- Mounted inside a robot's rear wall, above a service door. It must tie the left and right covers together and hold the door's upper edge.
- Datum: centre line and the opening's upper edge; mm.
- Covers and door are 3 thick, and their inner faces are flush. The covers meet on the centre line.
- Door: two M4 screws at y ±61, 9 below the edge. Covers: two M4 screws at y ±61, 8 above it.
- The wall is curved: at y ±82 it lies about 11 further forward than in the middle. It leans forward by about 3°.
- The door weighs under 1 kg and is opened often for service, so the threads must last.
- It is taken out through the door's opening.
- Indoors, disinfectant in the air; 200 a year.

Door and covers both need threads in a wall only 3 mm thick, so one bar behind the edge serves both. It reaches 15 mm above and below the edge and about 163 mm across, and so bridges the seam between the covers. The plate is 2.9 mm thick and follows the curved, leaning wall with a 0.3 mm gap. Four bosses, 11 mm across, bring it to about 10 mm at the screws. Their 5 mm holes take melted-in M4 brass inserts, which outlast threads cut in plastic. Over the bar's height the wall curves one way only, so bent sheet could follow it, but it would have to be rolled to a radius that changes along the bar, and then take four nuts. An injection mould for 200 a year would cost more than the parts. Sintered PA12 gives curve and bosses in one piece without a tool, and as the bar is hidden it needs no paint.

CAD program (CadQuery, mm):

```python
"""Door lintel. x forward, y left, z up; the origin is on the floor under the robot's middle, and the opening's upper edge lies at z = 645."""

import math
import cadquery as cq

BODY = [(230, -265, 265, 270), (253, -265, 265, 270), (262, -261, 261, 266), (280, -242, 246, 245), (305, -228, 237, 230), (355, -214, 226, 214),
        (455, -202, 214, 201), (545, -195, 208, 195), (700, -187, 205, 188), (800, -183, 203, 185), (880, -176, 198, 180), (1000, -158, 182, 164)]
FULLNESS = 2.85  # 2 is an ellipse, more is squarer
DRAFT = 3  # the half shells lean this much at their parting
WALL = 3
BOND = 0.2
BEHIND = WALL + BOND  # depth under the outer skin from which the bar is set out; it is screwed on, not bonded
DOOR_Z = (305, 645)
DOOR_LAP, DOOR_SCREW_TURNS, DOOR_SCREW_Z, SHELL_SCREW_Z = 15, (162, 198), (314, 636), (297, 653)


def sin(degrees):
    return math.sin(math.radians(degrees))


def cos(degrees):
    return math.cos(math.radians(degrees))


def tan(degrees):
    return math.tan(math.radians(degrees))


def row_at(rows, z):
    """A row at any height, on curves through the given rows that never overshoot them."""
    def rate(i, j):
        a, b = [(rows[m + 1][j] - rows[m][j]) / (rows[m + 1][0] - rows[m][0]) for m in (max(i - 1, 0), min(i, len(rows) - 2))]
        return 2 * a * b / (a + b) if a * b > 0 else 0

    k = max(0, min(len(rows) - 2, sum(row[0] <= z for row in rows) - 1))
    step = rows[k + 1][0] - rows[k][0]
    t = max(0, (z - rows[k][0]) / step)
    return [(1 + 2 * t) * (1 - t) ** 2 * rows[k][j] + t * t * (3 - 2 * t) * rows[k + 1][j] + step * t * (1 - t) * ((1 - t) * rate(k, j) - t * rate(k + 1, j)) for j in range(1, len(rows[0]))]


def squircle(turn):
    reach = (abs(cos(turn)) ** FULLNESS + abs(sin(turn)) ** FULLNESS) ** (-1 / FULLNESS)
    return reach * cos(turn), reach * sin(turn)


def skin(z, turn):
    """The point of the skin at a height and an angle from the nose."""
    (rear, front, width), (u, v) = row_at(BODY, z), squircle(turn)
    lean = tan(DRAFT) * width * abs(v)
    return cq.Vector((rear + front) / 2 + ((front - rear) / 2 - lean) * u, width * v, z)


def outward(z, turn):
    return (skin(z, turn + 0.1) - skin(z, turn - 0.1)).cross(skin(z + 1, turn) - skin(z - 1, turn)).normalized()


def beneath(z, turn, depth):
    """The point at height z that lies depth under the skin."""
    level = z
    for _ in range(3):
        point = skin(level, turn) - outward(level, turn) * depth
        level += z - point.z
    return cq.Vector(point.x, point.y, z)


def on_skin(z, turn, depth=0):
    """A place on or under the skin: z outward, x level."""
    normal = outward(z, turn)
    return cq.Plane(skin(z, turn) - normal * depth, cq.Vector(0, 0, 1).cross(normal), normal)


def contour(z, depth, first, last):
    count = max(6, 2 * round((last - first) / 22))
    return cq.Edge.makeSpline([beneath(z, first + (last - first) * k / count, depth) for k in range(count + 1)], parameters=list(range(count + 1)))


def layer(outer, inner, levels, first, last):
    """What lies between two depths under the skin, from one angle to another."""
    sections = []
    for z in levels:
        a = contour(z, outer, first, last)
        b = contour(z, inner, first, last)
        sections.append(cq.Wire.assembleEdges([
            a,
            cq.Edge.makeLine(a.endPoint(), b.endPoint()),
            b,
            cq.Edge.makeLine(b.startPoint(), a.startPoint()),
        ]))
    return cq.Solid.makeLoft(sections)


def door_screws(depth=0, levels=DOOR_SCREW_Z):
    return [on_skin(z, turn, depth) for z in levels for turn in DOOR_SCREW_TURNS]


BAR_SCREW_Z = list(zip(DOOR_SCREW_Z, SHELL_SCREW_Z))
edge = DOOR_Z[1]
screw_z = BAR_SCREW_Z[1]

levels = tuple(edge + DOOR_LAP * k / 4 for k in range(-4, 5))
part = cq.Workplane(obj=layer(BEHIND + BOND / 2, BEHIND + WALL, levels, 156, 204))
for place in door_screws(BEHIND + 1, screw_z):
    part = part.union(cq.Workplane(place).circle(5.5).extrude(-9))
for place in door_screws(BEHIND, screw_z):
    part = part.cut(cq.Workplane(place).workplane(offset=1).circle(5 / 2).extrude(-(12 + 1)))

result = part
```
